An idler gear runs in a pocket inside a robot's wrist, between two other gears in a straight line. It needs a fixed pin to turn on.

Heights are from the pocket's floor:
- The floor is cast aluminium, 16 mm thick, with a reamed 20 mm hole.
- Bearing 6204 (20 × 47 × 14): its inner ring sits from 14 to 28, and must be held both ways.
- The gear's hub is 62 mm across and starts at 6; the teeth, 130 mm across, start at 14.
- Beside the pin the floor is free within a radius of 55 mm.
- Both tooth forces add up: 2.9 kN sideways at height 24, reversing with every change of direction.
- The pin must never loosen, since the wrist is closed and filled with grease.

600 a year, two in each robot.

A plain pressed pin would not last. The force acts 31.5 mm above the middle of a 15 mm peg, and its 91 N·m would press the aluminium at the hole's ends with up to about 130 MPa, back and forth. So the peg, 20.04 mm and lightly pressed, only locates. A 90 mm foot takes the moment, held by four M6 screws on a 76 mm circle. They clamp only 5 mm and the load reverses, so they are set with thread locker.

The gear leaves little room. The foot is 5 mm thick, 1 mm under the hub, and the screw heads stand outside the hub and 3 mm below the teeth.

A 27 mm collar carries the inner ring at height 14, and a circlip groove closes it at 28. The journal sees 2,900 × 10 ÷ 785 = 37 MPa, which C45 bears without hardening.

The piece is turned from bar and the foot drilled. Peg and journal are ground in one holding, so the gear runs true to its hole. No wheel can grind a sharp corner, and a radius left between peg and foot would catch on the hole's rim and hold the foot off the floor by up to its own size. So the peg has a relief groove under the foot, 2 mm wide and 0.3 mm deep, which leaves 13 of its 15 mm to locate by; at the journal's root a radius of up to 0.6 mm may stay, as the bearing's corner clears it.

The part in FreeCAD (millimetres):

```python
"""Idler pin. z runs outward from the middle of the wrist; the pocket's floor, the brief's zero, is at 118."""

import math
import FreeCAD as App
import Part
from FreeCAD import Vector


def polar(radius, angle):
    return radius * math.cos(math.radians(angle)), radius * math.sin(math.radians(angle))


def ring(count, pcd, start=0):
    return [polar(pcd / 2, start + 360 * k / count) for k in range(count)]


CLEAR = {6: 6.6}
TIGHT = 0.02
JOURNAL = 0.014
B6204_BORE, B6204_WIDTH = 20, 14
CLIP_GROOVE, CLIP_SLOT = 19, 1.3
WR_FLANGE = 18
WR_NOSE = 18
A5_FACE = -66
LEG_IN = WR_FLANGE + WR_NOSE - A5_FACE
LEG_FLOOR = 118
IDLER_FOOT_D, IDLER_FOOT_TOP, IDLER_BOLTS = 90, LEG_FLOOR + 5, ring(4, 76, 45)  # an idler's pin is located by its peg and stands on a screwed flange
GEAR_Z = 132
IDLER_END = GEAR_Z + B6204_WIDTH
IDLER_RELIEF = (2, 0.3)  # width and depth of the groove under the foot, where the wheel that grinds the peg runs out

chamfer = 0.5
bottom, top = LEG_IN + 1, IDLER_END + 4
peg = B6204_BORE / 2 + TIGHT
relief = peg - IDLER_RELIEF[1]
foot = IDLER_FOOT_D / 2
shoulder = 27 / 2
journal = (B6204_BORE + JOURNAL) / 2
groove = CLIP_GROOVE / 2

# Half section as (r, z), with the square edges chamfered
profile = [
    (0, bottom),
    (peg - chamfer, bottom),
    (peg, bottom + chamfer),
    (peg, LEG_FLOOR - IDLER_RELIEF[0]),
    (relief, LEG_FLOOR - IDLER_RELIEF[0]),
    (relief, LEG_FLOOR),
    (foot - chamfer, LEG_FLOOR),
    (foot, LEG_FLOOR + chamfer),
    (foot, IDLER_FOOT_TOP - chamfer),
    (foot - chamfer, IDLER_FOOT_TOP),
    (shoulder, IDLER_FOOT_TOP),
    (shoulder, GEAR_Z - chamfer),
    (shoulder - chamfer, GEAR_Z),
    (journal, GEAR_Z),
    (journal, IDLER_END),
    (groove, IDLER_END),
    (groove, IDLER_END + CLIP_SLOT),
    (journal, IDLER_END + CLIP_SLOT),
    (journal, top - chamfer),
    (journal - chamfer, top),
    (0, top),
]
points = [Vector(r, 0, z) for r, z in profile]
section = Part.Face(Part.makePolygon(points + points[:1]))
piece = section.revolve(Vector(0, 0, 0), Vector(0, 0, 1), 360)

bolts = [Part.makeCylinder(CLEAR[6] / 2, IDLER_FOOT_TOP - LEG_FLOOR + 2, Vector(x, y, LEG_FLOOR - 1))
         for x, y in IDLER_BOLTS]

result = piece.cut(bolts)
Part.show(result)
```
